Inside a survey vehicle's dry hull, this part carries the control electronics between two end discs whose inner faces are 301 mm apart. Take x from the middle and y from the centre line. The load-bearing surface lies 60 mm below the hull's axis, and everything must pass a bore of 98 mm radius. Each disc has M4 threads at y 0 and ±48, 32 mm below the axis. A computer sits at x 12.5 on M4 holes 82 × 90 mm apart; a radio and a network switch at x 94.5, y ∓30, on M4 holes 42 × 40 mm apart; a circuit board at x −85.5 on pressed-in standoffs that need 4.2 mm holes, 74 × 106 mm apart. Together they weigh under 1 kg, doubled by a hard landing. Many leads need tying down. Twelve a year.

A light tray with upturned edges answers this: one sheet of 2 mm aluminium 5052-H32, laser cut and bent. This alloy takes a bend radius of one thickness; 6061-T6 would crack there. No tool has to be made.

The floor is 140 mm wide, which puts its lower corners about 92 mm from the axis, clear of the 98 mm bore. Sides and ends are turned up 44 mm. The sides stiffen the floor, which needs little help for 20 N. The ends take three screws each into the discs.

Sides and ends stop 6 mm short of the corners, so the bends don't run into each other and no welding is needed.

Each side has five slots of 44 × 14 mm, through which the leads are laced. All sixteen floor holes are cut with the outline, so the units line up without marking out.

CAD program (build123d, mm):

```python
"""Control chassis, about the middle of its underside, which lies 62 mm below the hull's axis.

The constants place bay, units, boards and end screws by x from the hull's nose and z from its axis.
"""

from typing import NamedTuple
from build123d import *

DOWN = (Align.CENTER, Align.CENTER, Align.MAX)
SIDES = (-1, 1)
CLEAR = {2.5: 2.9, 3: 3.4, 4: 4.5, 5: 5.5, 6: 6.6, 8: 9}


def aft(x, y=0, z=0):
    return Location(Plane((x, y, z), x_dir=(0, 1, 0), z_dir=(1, 0, 0)))


def corners(dx, dy, z=0):
    return [Pos(i * dx / 2, j * dy / 2, z) for i in SIDES for j in SIDES]


def lifted(places, height):
    return [place * Pos(0, 0, height) for place in places]


def within(frames, places):
    return [frame * place for frame in frames for place in places]


class Holes(NamedTuple):
    """A line of a hole table. Each place is a mouth that looks out of the piece; `above` is the stock over it."""
    kind: str
    places: list
    d: float
    depth: float = 0
    above: float = 0
    through: bool = True
    pitch: float = 0
    sink: float = 0

    @property
    def core(self):
        """Tap drill, and how deep it goes."""
        return round(self.d - self.pitch, 2), self.depth + (0 if self.through else 1.6 * self.pitch)


def drilled(places, d, depth, above=0, sink=0, through=True):
    return Holes("drill", places, d, depth, above, through, sink=sink)


def cut_holes(table):
    for hole in table:
        with Locations(*lifted(hole.places, hole.above)):
            Cylinder(hole.d / 2, hole.above + hole.depth, align=DOWN, mode=Mode.SUBTRACT)
        with Locations(*hole.places):
            if hole.kind == "tap" and not hole.through:
                Cylinder(hole.core[0] / 2, hole.core[1], align=DOWN, mode=Mode.SUBTRACT)
            if hole.sink:
                Cone(hole.d / 2, hole.sink / 2, (hole.sink - hole.d) / 2, align=DOWN, mode=Mode.SUBTRACT)


def rounded(points, plane=Plane.XY):
    """A polygon. A third number on a point rounds that corner."""
    with BuildSketch(plane) as sketch:
        Polygon(*[point[:2] for point in points], align=None)
        for point in points:
            if len(point) > 2:
                fillet(sketch.vertices().sort_by_distance((*point[:2], 0))[0], point[2])
    return sketch.sketch


TAIL_SEAM = 1580
SPIGOT = 33
STAY_REACH = 30
CONTROL_END = TAIL_SEAM + SPIGOT
DISC_T = 5
CHASSIS_T, CHASSIS_W, CHASSIS_H, CHASSIS_UNDER, CHASSIS_NOTCH = 2, 140, 44, -62, 6
FLOOR = CHASSIS_UNDER + CHASSIS_T
SLOT, SLOT_PITCH, SLOT_UP = (44, 14), 56, 27  # slots in the sides of a chassis
CONTROL_BAY = (1277, CONTROL_END - STAY_REACH - DISC_T)
CHASSIS_SCREWS = [(y, CHASSIS_UNDER + 30) for y in (-48, 0, 48)]


class Unit(NamedTuple):
    """A bought box on a chassis floor: its middle, its size, and the sockets on its lid."""
    x: float
    y: float
    size: tuple
    sockets: list

    @property
    def place(self):
        return Pos(self.x, self.y, FLOOR)

    @property
    def screws(self):
        return corners(self.size[0] - 14, self.size[1] - 14)

    def socket(self, k):
        return Vector(self.x + self.sockets[k][0], self.y + self.sockets[k][1], FLOOR + self.size[2] + SOCKET_H)


SOCKET_H = 12
COMPUTER = Unit(1440, 0, (96, 104, 50), [(-30, -36), (30, 16), (30, 36)])
RADIO = Unit(1522, -30, (56, 54, 30), [(-18, -14), (0, -14), (18, -14), (-18, 14), (0, 14)])  # three antennas, supply, Ethernet
SWITCH = Unit(1522, 30, (56, 54, 24), [(x, y) for x in (-16, 2) for y in (-14, 4)])
CONTROL_UNITS = [COMPUTER, RADIO, SWITCH]
STANDOFF_D, STANDOFF_L = 4.2, 10
MAIN_BOARD_HOLES = (74, 106)
PAYLOAD_BOARD, POWER_BOARD = (Pos(x, 0, CHASSIS_UNDER + STANDOFF_L) for x in (352, 1342))


def floor_holes(units, board):
    """(x, y, diameter) of the holes in a chassis floor."""
    holes = [(p.position.X, p.position.Y, CLEAR[4]) for unit in units for p in within([unit.place], unit.screws)]
    return holes + [(p.position.X, p.position.Y, STANDOFF_D) for p in within([board], corners(*MAIN_BOARD_HOLES))]


CONTROL_FLOOR = floor_holes(CONTROL_UNITS, POWER_BOARD)


def slots(length):
    """Where the slots lie along a side, from its middle."""
    count = int((length - 12) // SLOT_PITCH)
    return [(k - (count - 1) / 2) * SLOT_PITCH for k in range(count)]


def channel(width, height, t, plane):
    """Section of a U of sheet, bent at a radius of one thickness. It stands on the sketch's x axis."""
    half = width / 2
    return rounded([(-half, height), (-half, 0, 2 * t), (half, 0, 2 * t), (half, height), (half - t, height), (half - t, t, t), (t - half, t, t), (t - half, height)], plane)


def cut_slots(length, width, heights):
    with BuildSketch(Plane.XZ) as sketch:
        with Locations(*[(x, z) for x in slots(length) for z in heights]):
            SlotOverall(*SLOT)
    extrude(sketch.sketch, width, both=True, mode=Mode.SUBTRACT)


bay = CONTROL_BAY
holes = CONTROL_FLOOR

length, middle = bay[1] - bay[0], sum(bay) / 2
with BuildPart() as part:
    extrude(channel(CHASSIS_W, CHASSIS_H, CHASSIS_T, Plane.YZ), length / 2 - CHASSIS_NOTCH, both=True)
    cut_slots(length, CHASSIS_W, [SLOT_UP])
    extrude(channel(length, CHASSIS_H, CHASSIS_T, Plane.XZ), CHASSIS_W / 2 - CHASSIS_NOTCH, both=True)
    cut_holes([drilled([aft(length / 2, y, z - CHASSIS_UNDER) for y, z in CHASSIS_SCREWS], CLEAR[4], length)])
    cut_holes([drilled([Pos(x - middle, y, CHASSIS_T)], d, CHASSIS_T) for x, y, d in holes])

result = part.part
```
